Each corner of a small toy quadcopter needs a piece that keeps walls off the propeller and serves as the landing foot. Sizes in mm from the floor under the motor's axis, x outward along the arm.

- Propeller: 56 across, blades near z = 34.6. A flat wall may arrive from up to 45° either side of x and push with 1 N; the blades stay clear.
- Landing: 5 N upward at the foot, under the motor, without lasting bend.
- Seat: flat at z = 26.6 round a motor can 7.0 across, top at z = 31. Outward, over ±52°, a hood of radius 4.55 stands round the can to z = 31.9. Inward, a key 2 wide and 0.9 high reaches radius 4.9, where a ramp rises to z = 28.3.
- Fixing: one 1.2 by 6 screw from above at x = 5.7, y = 2.3, head 2.3 across, into a boss topping at z = 24.2.
- Motor pod to clear: radius 4.65, down to z = 9.6, with a brace that slopes out to the arm's tip at x = 9.6.
- Room: 43 from the axis, 45 high.
- Quantity: 800,000 a year.

Wall contact and landing both call for a piece that springs, so I mould guard and leg together in polypropylene.

The arc has a radius of 33.3 mm and runs 61.5° each side, past the 45° a wall can reach. Its rod, 1.6 by 2.8 mm, stands 4.5 mm clear of the blade tips. Two struts meet it at 26°, leaving 10.9 mm of overhang at the 45° contact: 1 N gives 16 MPa, about half of yield. Balls of 3.1 mm blunt the ends.

The leg is half an ellipse, 2.1 mm thick, which passes outside the pod and curls back under the motor. At 5 N its slotted middle sees about 17 MPa.

A ring slips round can and hood, with a 2.25 mm keyway against turning. The screw's head is sunk to z = 27.6, on 1 mm of web. The mould parts along arc and struts, with one slide drawn inward from the leg's curl.

CAD program (CadQuery, mm):

```python
"""Guard."""

import math
import cadquery as cq

SLOPE = math.tan(math.radians(1))  # draft of ribs, bosses and windows
CAN_CLEAR_D = 7.1
RING_SEAT_Z = 26.6
RAMP_W, KEY_H = 2, 0.9
HOOD_R = 4.55
HOOD_HALF_ANGLE = 52
HOOD_PLAY = 0.1
HEAD_D = 2.3
CLEAR_D = 1.5
GUARD_SCREW, GUARD_SCREW_Z = (5.7, 2.3), 27.6
RING_R, RING_TOP_Z = 4.7, 31.1
RING_NOTCH_X, RING_NOTCH_Z = -1.6, 29.9  # a notch on each side, between the ring and the hood
ARC_R, ARC_HALF_ANGLE = 33.3, 61.5
STRUT_ANGLE, STRUT_ROOT_Y, STRUT_Z = 26.3, 3.9, (28.1, 29.8)
ARC_Z = [(0, 30.05), (14, 30), (STRUT_ANGLE, STRUT_Z[1]), (36, 30.4), (45, 32), (53, 34.5), (ARC_HALF_ANGLE, 38.2)]
ROD_W, ROD_H, STRUT_W, STRUT_H, BALL_D = 1.6, 2.8, 1.35, 2.6, 3.1
STRUT_FLARE_L, STRUT_FLARE_W, BALL_NECK_R = 2.6, 2.5, 1
WEB_X, WEB_TOP_Z = 8.2, 29.1
LEG_X, LEG_OUT, LEG_HALF_HEIGHT, LEG_T = 2.3, 12.6, 15.1, 2.1
LEG_FOOT_HALF, LEG_WAIST, LEG_TOP = 2.6, (3.6, 20), (6, 28.6)  # half width, z
LEG_SLOT_W, LEG_SLOT_Z = 1.7, (10, 24)
FOOT_R, LEG_EDGE_R = 2.1, 0.5
UP = cq.Vector(0, 0, 1)


def eased(rows, count):
    """Rows at even steps on a curve through the given ones that never overshoots them."""
    steps = [math.hypot(b[0] - a[0], b[1] - a[1]) for a, b in zip(rows, rows[1:])]
    rates = [[(v - u) / h for u, v in zip(a, b)] for a, b, h in zip(rows, rows[1:], steps)]
    slopes = [rates[0], *([2 * p * q / (p + q) if p * q > 0 else 0 for p, q in zip(a, b)] for a, b in zip(rates, rates[1:])), rates[-1]]
    out = []
    for i in range(count):
        s, k = i * sum(steps) / (count - 1), 0
        while k < len(steps) - 1 and s > steps[k]:
            s, k = s - steps[k], k + 1
        t, h = s / steps[k], steps[k]
        out.append(tuple((1 + 2 * t) * (1 - t) ** 2 * a + t * (1 - t) ** 2 * h * p + t * t * (3 - 2 * t) * b + t * t * (t - 1) * h * q
                         for a, b, p, q in zip(rows[k], rows[k + 1], slopes[k], slopes[k + 1])))
    return out


def wedge(x, y, length, width, z_root, z_tip):
    """A rib or window, length by width at its tip, that grows by the draft toward its root."""
    grow = 2 * SLOPE * abs(z_tip - z_root)
    return (
        cq.Workplane("XY", origin=(x, y, z_root))
        .rect(length + grow, width + grow)
        .workplane(offset=z_tip - z_root)
        .rect(length, width)
        .loft(ruled=True)
    )


def turned(*profile):
    """A solid of revolution about z from its (radius, z) profile."""
    return cq.Workplane("XZ").polyline(profile).close().revolve(360, (0, 0, 0), (0, 1, 0))


def post(d, z_root, z_tip):
    """A boss or core pin, d across at its tip, that grows by the draft toward its root."""
    return turned((0, z_root), (d / 2 + SLOPE * abs(z_tip - z_root), z_root), (d / 2, z_tip), (0, z_tip))


def sector(radius, half_angle, z_foot, z_top):
    """A drafted slice about +x, with its point on the axis."""
    rim = [(radius * math.cos(math.radians(a)), radius * math.sin(math.radians(a))) for a in (-half_angle, 0, half_angle)]
    return (
        cq.Workplane("XY", origin=(0, 0, z_foot))
        .polyline([(0, 0), *rim])
        .close()
        .extrude(z_top - z_foot, taper=1)
    )


def on_arc(angle, z, radius=ARC_R):
    return cq.Vector(radius * math.cos(math.radians(angle)), radius * math.sin(math.radians(angle)), z)


def arc_path():
    """The middle line of the guard's arc, from ball to ball."""
    half = eased(ARC_Z, 13)
    return cq.Edge.makeSpline([on_arc(-angle, z) for angle, z in half[:0:-1]] + [on_arc(*station) for station in half])


def leg_outline():
    """The leg seen along the arm: it tapers to the foot and flares into the web."""
    return (
        cq.Workplane("YZ")
        .moveTo(0, -1)
        .lineTo(LEG_FOOT_HALF, -1)
        .lineTo(*LEG_WAIST)
        .tangentArcPoint(LEG_TOP, relative=False)
        .lineTo(LEG_TOP[0], 32)
        .lineTo(0, 32)
        .close()
        .extrude(20)
        .mirror("XZ", union=True)
    )


def leg_slot():
    return (
        cq.Workplane("YZ", origin=(WEB_X, 0, sum(LEG_SLOT_Z) / 2))
        .slot2D(LEG_SLOT_Z[1] - LEG_SLOT_Z[0], LEG_SLOT_W + 0.15, 90)
        .extrude(LEG_X + LEG_OUT - WEB_X + 0.5, taper=1)
    )


def guard_bore():
    """The ring's bore, widened on its outer side for the hood, and the screw's hole under a recess for its head"""
    foot, top = RING_SEAT_Z - 0.5, RING_TOP_Z + 1
    pocket = post(2 * (HOOD_R + 2 * HOOD_PLAY), top, foot).intersect(
        sector(2 * HOOD_R, HOOD_HALF_ANGLE, top, foot).translate((-2 * HOOD_PLAY, 0, 0))
    )
    x, y = GUARD_SCREW
    recess = (
        cq.Workplane("XY", origin=(0.75 * x, 0.75 * y, GUARD_SCREW_Z))
        .slot2D(0.5 * math.hypot(x, y) + HEAD_D + 0.3, HEAD_D + 0.3, math.degrees(math.atan2(y, x)))
        .extrude(top - GUARD_SCREW_Z, taper=-1)
    )
    return (
        post(CAN_CLEAR_D, top, foot)
        .union(pocket)
        .union(post(CLEAR_D, top, foot).translate((x, y, 0)))
        .union(recess)
    )


leg_profile = (
    cq.Sketch()
    .push([(LEG_X, LEG_HALF_HEIGHT)])
    .ellipse(LEG_OUT, LEG_HALF_HEIGHT)
    .ellipse(LEG_OUT - LEG_T, LEG_HALF_HEIGHT - LEG_T, mode="s")
    .reset()
    .polygon(
        [(LEG_X, -1), (20, -1), (20, 32), (WEB_X - 0.3, 32), (WEB_X - 0.3, 20), (LEG_X, 20), (LEG_X, -1)],
        mode="i",
    )
)
leg = cq.Workplane("XZ", origin=(0, 8, 0)).placeSketch(leg_profile).extrude(16).intersect(leg_outline())
leg = leg.faces("<X").edges("not |Y").fillet(FOOT_R)
leg = (
    leg.edges()
    .filter(lambda e: e.BoundingBox().xmax > WEB_X + 0.1 or (e.Center().z < 4 and e.BoundingBox().zlen < 1))
    .fillet(LEG_EDGE_R)
    .cut(leg_slot())
)

path = arc_path()
strut_end = on_arc(STRUT_ANGLE, STRUT_Z[1])
web_half = STRUT_ROOT_Y + WEB_X * (strut_end.y - STRUT_ROOT_Y) / strut_end.x

sections = []
for k in range(25):
    along = path.tangentAt(k / 24)
    sections.append(cq.Wire.makeEllipse(ROD_W / 2, ROD_H / 2, path.positionAt(k / 24), along, along.cross(UP)))
balls = cq.Workplane("XY").pushPoints([path.positionAt(0), path.positionAt(1)]).sphere(BALL_D / 2)
guard = (
    cq.Workplane(obj=cq.Solid.makeLoft(sections))
    .union(balls)
    .faces("%SPHERE")
    .edges("%BSPLINE")
    .fillet(BALL_NECK_R)
)

for side in (1, -1):
    root, end = cq.Vector(0, side * STRUT_ROOT_Y, STRUT_Z[0]), on_arc(side * STRUT_ANGLE, STRUT_Z[1])
    along = (end - root).normalized()
    across = along.cross(UP)
    strut = (
        cq.Workplane(cq.Plane(end - along * STRUT_FLARE_L, across, along))
        .ellipse(STRUT_W / 2, STRUT_H / 2)
        .extrude(STRUT_FLARE_L - (end - root).Length)
    )
    flare = cq.Solid.makeLoft([  # the strut blends into the arc
        cq.Wire.makeEllipse(
            STRUT_W / 2 + (STRUT_FLARE_W - STRUT_W) / 2 * (k / 3) ** 2,
            STRUT_H / 2,
            end + along * (STRUT_FLARE_L * (k / 3 - 1)),
            along,
            across,
        )
        for k in range(4)
    ])
    guard = guard.union(strut).union(cq.Workplane(obj=flare))

ring = turned(
    (0, RING_SEAT_Z),
    (RING_R - 0.05, RING_SEAT_Z),
    (RING_R, STRUT_Z[0]),
    (RING_R - 0.1, RING_TOP_Z - 0.3),
    (RING_R - 0.35, RING_TOP_Z),
    (0, RING_TOP_Z),
)
web = (
    cq.Workplane("XY", origin=(0, 0, RING_SEAT_Z))
    .polyline([(0, -STRUT_ROOT_Y), (WEB_X, -web_half), (WEB_X, web_half), (0, STRUT_ROOT_Y)])
    .close()
    .extrude(WEB_TOP_Z - RING_SEAT_Z)
)
# keyway for the ramp's toe
keyway = cq.Workplane("XY", origin=(-RING_R, 0, RING_SEAT_Z)).box(3, RAMP_W + 0.25, 2 * (KEY_H + 0.2))

guard = (
    guard.union(ring)
    .union(web)
    .union(leg)
    .cut(guard_bore())
    .cut(wedge(RING_NOTCH_X + RING_R, 0, 2 * RING_R, 3 * RING_R, RING_TOP_Z + 1, RING_NOTCH_Z))
    .cut(keyway)
)

result = guard
```
